A safety laser scanner stands at the nose of a driverless truck, in the open, where cartons fall and hands lean. Give it a roof.

Datum: steering axis, y toward the rear; heights from the mounting surface. The scanner is 60 x 60 mm in plan, centred at (0, -200), and its top is 47 mm up. It looks forward and to both sides, and must see at least 15° behind straight sideways on each side. The mounting surface runs from y = -176 to -146 and out to x = ±68, with an M5 thread at x = ±57, y = -160. The truck's cover begins at y = -138 and lifts off past it.

Assume 300 N pressing down right over the scanner. The roof comes off whenever the scanner is changed. 300 a year.

The scanner needs shelter from above, yet nothing may stand beside or in front of it. So the hood stands on two cheeks behind the scanner's middle and reaches forward over it.

It is one piece of 3 mm S235, laser-cut and folded four times: foot, cheek, roof, cheek, foot. The cheeks are 80 mm apart outside and start at y = -176. Seen from the scanner's axis they hide nothing until 31 degrees behind straight sideways, twice what is asked. The roof's underside is 52 mm up, 5 mm over the scanner. A 66 mm wide visor runs forward to y = -232, 2 mm past the scanner's front at y = -230. If it ended at y = -218, the front 12 mm would lie bare, where a carton's corner can hit it. Its own corners are only 6 mm round, so that they cover the full 60 x 60 mm.

With 300 N at y = -200, the visor's root sees 7.2 N m, or 73 MPa. The 30 mm deep roof between the cheeks is the weaker place, at about 130 MPa in bending. The load also lies 39 mm in front of this roof's middle and twists each half with 5.9 N m, or 70 MPa in shear. Together that makes about 180 MPa, still under the 235 MPa at which S235 yields. Each foot has one plain 5.5 mm hole, so two screws free the hood.

The part in CadQuery (millimetres):

```python
"""Scanner hood. Its origin lies on the mounting surface, midway between the feet at their rear edge: x = 0, y = -146 from the steering axis."""

import cadquery as cq

SIDES = (1, -1)
CLEAR = {3: 3.4, 5: 5.5, 6: 6.6, 8: 9, 10: 11, 12: 13.5}  # clearance holes by thread; a hole at a thread's own size is tapped
BRACKET_T = 3
HOOD_HALF, HOOD_FOOT, HOOD_H, HOOD_Y, HOOD_SCREW = 40, 68, 55, (-232, -176, -146), (57, -160)


def bends(*corners):
    """A filter for the edges along y at these corners (x, z), on both sides."""
    return lambda e: any(
        abs(abs(e.Center().x) - x) < 0.01 and abs(e.Center().z - z) < 0.01 for x, z in corners
    )


t, (front, cheek, back) = BRACKET_T, HOOD_Y
right = [
    (HOOD_HALF - t, HOOD_H - t),
    (HOOD_HALF - t, 0),
    (HOOD_FOOT, 0),
    (HOOD_FOOT, t),
    (HOOD_HALF, t),
    (HOOD_HALF, HOOD_H),
]
hood = (
    cq.Workplane("XZ")
    .polyline(right + [(-x, z) for x, z in reversed(right)])
    .close()
    .extrude(back - cheek)
)
hood = hood.edges("|Y").filter(bends((HOOD_HALF - t, HOOD_H - t), (HOOD_HALF, t))).fillet(t)
hood = hood.edges("|Y").filter(bends((HOOD_HALF, HOOD_H), (HOOD_HALF - t, 0))).fillet(2 * t)

visor = (
    cq.Workplane("XY", origin=(0, (front + cheek) / 2 - back, HOOD_H - t))
    .rect(2 * (HOOD_HALF - 7), cheek - front)
    .extrude(t)
    .edges("|Z")
    .edges("<Y")
    .fillet(6)
)
screws = (
    cq.Workplane("XY")
    .pushPoints([(s * HOOD_SCREW[0], HOOD_SCREW[1] - back) for s in SIDES])
    .circle(CLEAR[5] / 2)
    .extrude(t)
)

result = hood.union(visor).cut(screws)
```
